Each front wheel of a tracked robot needs its hub closed against mud and its bearing kept from creeping out. Measured outward from the face of the wheel's 56 mm boss, the 35 mm bearing seat is open to the front and the bearing's face lies 8.1 mm deep. An M8 screw on a 21 mm washer holds the bearing to the axle, and its head reaches 0.3 mm past the boss face; it stands still while the wheel turns. The boss has four M4 threads on a 46 mm circle. Stones scrape by, so nothing may stand beyond the wheel's rim, 4 mm out. The robots take 2,400 a year.

One turned piece can close the hub and hold the bearing: a disc with a ring behind it. It is 6061-T6, like a light wheel part should be, and anodised.

The ring is 34.85 mm outside, so it centres in the 35 mm seat, and 8 mm deep. It ends 0.1 mm short of the bearing's outer ring: the bearing cannot creep out, yet the disc still seats flat on the boss and keeps mud out. This needs closer depths than general turning tolerances, whose 0.2 mm each on ring and seat could hold the disc 0.3 mm off the boss. The drawings must hold the ring to 8 mm +0/-0.1, and the wheel's seat to 24 mm +0.1/-0 below the boss face; the gap then stays between 0.1 and about 0.4 mm. Its 30 mm bore clears the standing washer.

The axle screw's head would rub on a flat disc, since it reaches 0.3 mm past the boss. A recess 1.5 mm deep leaves it 1.2 mm.

The disc is 56 mm across and 4 mm thick, level with the rim. Its four M4 screws are countersunk for the same reason; 4 mm is deep enough for their heads with metal left beneath.

CAD program (build123d, mm):

```python
"""Hub cap."""

import math
from build123d import *

EDGE = 0.5
CLEAR = {3: 3.4, 4: 4.5, 5: 5.5, 6: 6.6, 8: 9, 10: 11, 12: 13}
SUNK_HEAD = 2.24  # ISO 10642 head, in thread diameters
HUB_BEARING = (15, 35, 15.9)
WHEEL_BOSS_D = 56
WHEEL_BOSS_V = 61
WHEEL_SEAT = 37
WHEEL_BORE = 30
CAP_THICK = 4
CAP_SCREW_R = 23
CAP_RECESS = 1.5


def outline(points):
    """A flat face through the corners (x, y) or (x, y, radius)."""
    edges, ends = [], []
    for before, corner, after in zip(points[-1:] + points[:-1], points, points[1:] + points[:1]):
        here = Vector(*corner[:2])
        if len(corner) < 3 or not corner[2]:
            ends.append((here, here))
            continue
        a, b = (Vector(*before[:2]) - here).normalized(), (Vector(*after[:2]) - here).normalized()
        half = math.acos(a.dot(b)) / 2
        leg, crown = corner[2] / math.tan(half), corner[2] / math.sin(half) - corner[2]
        ends.append((here + a * leg, here + b * leg))
        edges.append(Edge.make_three_point_arc(here + a * leg, here + (a + b).normalized() * crown, here + b * leg))
    edges += [Edge.make_line(a[1], b[0]) for a, b in zip(ends, ends[1:] + ends[:1]) if (a[1] - b[0]).length > 1e-6]
    face = Face(Wire(edges))
    return face if face.normal_at().Z > 0 else -face


def section(points):
    """Half the section of a turned piece in the XZ plane, through (diameter, z) or (diameter, z, chamfer)."""
    corners = []
    for before, corner, after in zip(points[-1:] + points[:-1], points, points[1:] + points[:1]):
        here = Vector(corner[0] / 2, corner[1])
        sides = [here + (Vector(p[0] / 2, p[1]) - here).normalized() * corner[2] for p in (before, after)] if len(corner) > 2 else [here]
        corners += [(p.X, p.Y) for p in sides]
    return Plane.XZ * outline(corners)


def hub_cap_blank():
    reach, pilot = WHEEL_SEAT + HUB_BEARING[2] + 0.1 - WHEEL_BOSS_V, HUB_BEARING[1] - 0.15
    with BuildPart() as cap:
        revolve(section([(0, CAP_RECESS), (WHEEL_BORE, CAP_RECESS), (WHEEL_BORE, reach), (pilot, reach, EDGE), (pilot, 0), (WHEEL_BOSS_D, 0), (WHEEL_BOSS_D, CAP_THICK, EDGE), (0, CAP_THICK)]), Axis.Z)
    return cap.part


with BuildPart() as cap:
    add(hub_cap_blank())
    with Locations((0, 0, CAP_THICK)), PolarLocations(CAP_SCREW_R, 4):
        CounterSinkHole(CLEAR[4] / 2, 4 * SUNK_HEAD / 2, CAP_THICK, 90)

result = cap.part
```
